- A wiper behind the sweeping roller of a floor robot. It keeps dirt from passing under the rear edge of the suction mouth.
- Measure from the floor and from the mouth's rear edge, forward positive.
- It is fixed to that edge: a flat, upright plastic face 168 mm long, from 5 to 9.3 mm above the floor.
- The roller, 36 mm across, turns 17 mm ahead of the face with its axis 18 mm up. It must never touch the wiper.
- Keep at least 0.5 mm off a flat floor, so that it doesn't drag, but give way to tile joints and cable edges.
- Grit, hair and some damp.
- 200,000 a year; the maker wants no mould for it.

A flat strip does this job, so it is cut from 1 mm natural rubber sheet on a steel-rule die. That needs no mould, and natural rubber bends over tile joints and springs back.

The strip is 166 mm long, 2 less than the face, so its ends don't bind. It is 7.5 mm high and hangs with its lower edge 0.8 mm off the floor. That leaves 3.3 mm on the plastic face for glue, and 4.2 mm free to bend.

The roller limits its thickness. At the strip's top edge, 8.3 mm up, the roller comes within 17 − √(18² − 9.7²) = 1.8 mm of the face. A 1 mm strip leaves 0.8 mm of that, measured level, and √(16² + 9.7²) − 18 = 0.7 mm at the nearest point; a 2 mm one would rub. The corners are rounded by 0.8 mm.

CAD program (CadQuery, mm):

```python
"""Guard blade, drawn lying flat and centred on the origin: x runs along the mouth, y is the strip's height, and z points forward from the glued face."""

import cadquery as cq

BLADE_L, BLADE_H, BLADE_T = 166, 7.5, 1

result = (
    cq.Workplane("XY")
    .box(BLADE_L, BLADE_H, BLADE_T, centered=(True, True, False))
    .edges("|Z")
    .fillet(0.8)
)
```
